To clamp a processor by hand, a lever carries the hinged edge of a load plate and forces it down with up to 360 N; the hand should need less than 50 N. From the socket's centre and the board's top, in mm, it turns in two bearings of 1.2 inside radius at x = -40.2, height 2.7, covering 15.6 to 28.8 either side of centre, and the plate's two knuckles, 1.25 in radius, sit at x = -37.1, height 4.5, from 3.9 to 7.4 either side. Closed, it parks under a hook at (31.5, 31) whose underside is 3.8 up, beside a heat sink stud at (40, 40) and memory slots starting at y = 48; it opens by 115°, and the yearly need is 100,000.

Shaft, crank, arm and grip can be one piece of wire, so the lever is bent from 2.2 mm stainless spring steel. The wire runs in the bearings with 0.1 mm to spare. Bends have an inside radius of one wire diameter.

The crank stands 3.1 mm inward and 1.8 mm up from the shaft, 3.6 mm in all. The arm crosses the socket at y = 32.3, where its top just meets the hook's underside. To park, it is bent about 2° aside past the hook and springs back in under it. The end rises 6 mm and turns back as a finger loop, which leaves 6 mm to the memory slots.

The loop starts 62 mm from the shaft, so the hand needs 360 × 3.6 / 62 = 21 N. The crank is the weak place: 180 N at each knuckle, 10 mm from the bearing, bends it at about 1,200 MPa if the bearings hold the wire's ends straight. On the arm's side the wire also carries the load's turning moment, 360 × 3.1 = 1,116 N·mm, which twists it at about 530 MPa; together they count as about 1,500 MPa. That is at the wire's limit, where it may stay bent, and has to be tested.

CAD program (CadQuery, mm):

```python
"""Hinge lever."""

import math

import cadquery as cq

LEVER_WIRE = 2.2
LEVER_R = 3.3
SHAFT_X, SHAFT_Z, CRANK_X, CRANK_Z, ARM_Y = 40.2, 2.7, 37.1, 4.5, 32.3


def turned(point, angle, about=(0, 0)):
    a = math.radians(angle)
    x, y = point
    return (about[0] + x * math.cos(a) - y * math.sin(a),
            about[1] + x * math.sin(a) + y * math.cos(a))


def lever_path(side, grip):
    shaft, crank = side * SHAFT_X, side * CRANK_X
    return [(shaft, side * 30, SHAFT_Z), (shaft, side * 15.5, SHAFT_Z), (crank, side * 8.5, CRANK_Z), (crank, -side * 8.5, CRANK_Z),
            (shaft, -side * 15.5, SHAFT_Z), (shaft, -side * ARM_Y, SHAFT_Z), *grip]


LOOP_Y, LOOP_Z = turned((10.5, 0), 35, (ARM_Y, SHAFT_Z))
HINGE_LEVER = lever_path(-1, [(35.5, ARM_Y, SHAFT_Z), (35.5, LOOP_Y, LOOP_Z), (21.5, LOOP_Y, LOOP_Z)])

path = cq.Wire.makePolygon(HINGE_LEVER).fillet(LEVER_R)

result = cq.Workplane("ZX", origin=HINGE_LEVER[0]).circle(LEVER_WIRE / 2).sweep(path)
```
